A 36 mm gearmotor of about 0.4 kg hangs upright under a bearing block and turns a lift screw with 0.3 N m; ten robots a year each need one part to hold it there. Take the screw's axis and the block's underside as datum, seen from the front. The block has M4 threads 19 mm to each side, 14 mm before and behind. The motor has an 18 mm pilot 2 mm high and four M3 threads, 7 mm deep, on a 28 mm circle. A thin cover slides up round the motor and is fixed to this part from its two sides, 40 mm in front of the axis and 26 mm behind, 5 mm below the block. Inside, the cover is 50 mm wide and reaches from 52 mm in front to 36 mm behind. Two switch leads, each 2 mm thick, come down 9.5 mm to the right and 18 mm behind.

The plate centres the motor, so the 18.1 mm pilot bore and the screw holes are milled in one piece of 6061. The load is slight. The 10 mm thickness comes from the edges: M3 threads for the cover run in at mid-height, with 3.5 mm of metal above and below.

The motor's four screws enter from the top and are countersunk, because the bearing block lies flat on that face. M3 x 16 screws then reach 6 mm into the motor. The plate's own M4 screws come from below. Their holes are 23.6 mm from the axis, so a 7 mm head passes the 18 mm radius of the motor by about 2 mm and a key can reach it with the motor fitted.

The outline is 49.7 x 87.7 mm, 0.15 mm inside the cover on every side, so the cover slides on yet is held square. A 7 mm hole passes the switch leads.

The part in CadQuery (millimetres):

```python
"""Lift motor plate. z = 0 is its lower face, against the motor; the block's underside lies at z = 10."""

from math import radians, tan
import cadquery as cq

SIDES = (-1, 1)
PITCH = {3: 0.5, 4: 0.7, 5: 0.8, 6: 1, 8: 1.25, 16: 1.5}
CLEARANCE = {3: 3.4, 4: 4.5, 5: 5.5, 6: 6.6, 8: 9}
COUNTERSINK = {3: 6.8, 4: 9.1, 5: 11.3}  # for ISO 10642 heads
MAST_BACK = 38
HOUSING_W = 54
HOUSING_FRONT = -54
MOTOR_COVER_WALL = 2
LIFT_PLATE, LIFT_PLATE_SCREWS = 10, [(sx * 19, sy * 14) for sx in SIDES for sy in SIDES]
GEARMOTOR_PCD = 28
GEARMOTOR_PILOT = 18
SWITCH_HOLE = (9.5, 18)


def tapped(at, d, depth):
    """The cutter for a blind tapped hole that opens towards +x."""
    r = (d - PITCH[d]) / 2
    drilled = depth + 3 * PITCH[d]
    return (
        cq.Workplane("XY", origin=at)
        .polyline([
            (0, 0), (0, d / 2), (-depth, d / 2), (-depth, r),
            (-drilled, r), (-drilled - r / tan(radians(59)), 0),
        ])
        .close()
        .revolve(360, (0, 0), (1, 0))
    )


inset = MOTOR_COVER_WALL + 0.15
width = HOUSING_W - 2 * inset
length = MAST_BACK - HOUSING_FRONT - 2 * inset

plate = (
    cq.Workplane("XY", origin=(0, (HOUSING_FRONT + MAST_BACK) / 2, 0))
    .box(width, length, LIFT_PLATE, centered=(True, True, False))
    .edges("|Z")
    .fillet(2)
    .faces(">Z")
    .workplane(origin=(0, 0, LIFT_PLATE))
    .hole(GEARMOTOR_PILOT + 0.1)
    .polarArray(GEARMOTOR_PCD / 2, 0, 360, 4)
    .cskHole(CLEARANCE[3], COUNTERSINK[3], 90)
    .pushPoints(LIFT_PLATE_SCREWS)
    .hole(CLEARANCE[4])
    .pushPoints([SWITCH_HOLE])
    .hole(7)
)

for y in (-40, 26):
    screw = tapped((width / 2, y, LIFT_PLATE / 2), 3, 6)
    plate = plate.cut(screw).cut(screw.mirror("YZ"))

result = plate
```
